Where the lead enters the grip of a car-charging connector, it would kink at the hard edge. Design the flexible sleeve that spreads this bend, mostly up and down, over two charges a day for ten years.

Datum: the end face of the grip, on the lead's axis.

- Lead: round, 14.8 mm thick. The sleeve is threaded on before the connector is assembled.
- Grip: 41 mm across at its end. The end wall is 2.5 mm thick, with a 23 mm hole. Two half shells close round the sleeve, so the hole opens for assembly.
- Inside the grip: about 35 mm across. A cable clamp begins 7 mm in from the end face and takes the 100 N pull on the lead, so the sleeve need not carry it.

The connector lies on the ground in rain and dirt, at -25 to +40 °C, and a car may run over it. One per charger, 50,000 chargers a year.

Bending without kinking calls for an elastic sleeve, so this is TPU, injection moulded round a core pin.

It extends 37 mm behind the grip and tapers from 41 mm, flush with the grip, to 26 mm. Left solid, its thick end would be nearly seven times as stiff as its tip: (41⁴ − 14.6⁴)/(26⁴ − 14.6⁴) = 6.8. Four pairs of slots, 3.5 mm wide at a pitch of 8 mm, therefore cut it from above and below. They leave a 2.5 mm tube round the lead and a 4 mm spine at each side, so it bends easily up and down. The mould parts through the spines, and the slots open straight to its pull.

A 24 mm neck sits in the grip's 23 mm hole, squeezed 0.5 mm all round against splashes. Behind it, a flange 30 mm across and 3 mm thick cannot pull through once the shells are closed. It ends 1.5 mm before the clamp. The bore is 14.6 mm, slightly under the lead, so the sleeve hugs the sheath.

CAD program (OpenSCAD, mm):

```openscad
// Strain relief.

$fn = 96;

LEAD_D = 14.8;
GRIP_WALL = 2.5;
BOOT_L = 37;
BOOT_TIP = 13;
BOOT_NECK = 24;
BOOT_FLANGE = 30;
BOOT_SLOTS = 4;
BOOT_PITCH = 8;
BOOT_SLOT = 3.5;

inside = LEAD_D / 2 - 0.1;
flange = -GRIP_WALL - 3;
root = 20.5;
bulge = 2;  // height of the outer arc over its chord
steps = 32;

// points of an arc from a to b that bulges by s to the right of the way from a to b
function sagitta_arc(a, b, s) =
    let (
        chord = norm(b - a),
        r = (chord * chord / 4 + s * s) / (2 * s),
        normal = [b.y - a.y, a.x - b.x] / chord,
        c = (a + b) / 2 - (r - s) * normal,
        a0 = atan2(a.y - c.y, a.x - c.x),
        a1 = atan2(b.y - c.y, b.x - c.x)
    )
    [for (i = [0:steps]) c + r * [cos(a0 + (a1 - a0) * i / steps), sin(a0 + (a1 - a0) * i / steps)]];

module boot() {
    rotate_extrude()
        polygon(concat(
            [
                [inside, BOOT_L],
                [inside, flange],
                [BOOT_FLANGE / 2, flange],
                [BOOT_FLANGE / 2, -GRIP_WALL],
                [BOOT_NECK / 2, -GRIP_WALL],
                [BOOT_NECK / 2, 0]
            ],
            sagitta_arc([root, 0], [BOOT_TIP, BOOT_L], bulge)
        ));
}

module slot() {
    linear_extrude(BOOT_SLOT)
        difference() {
            circle(root + 1);
            circle(inside + 2.5);
            square([3 * root, 4], center = true);
        }
}

difference() {
    boot();
    // slots above and below leave a spine at each side, so that it bends with the lead
    for (k = [0:BOOT_SLOTS - 1])
        translate([0, 0, 2.5 + k * BOOT_PITCH])
            slot();
}
```
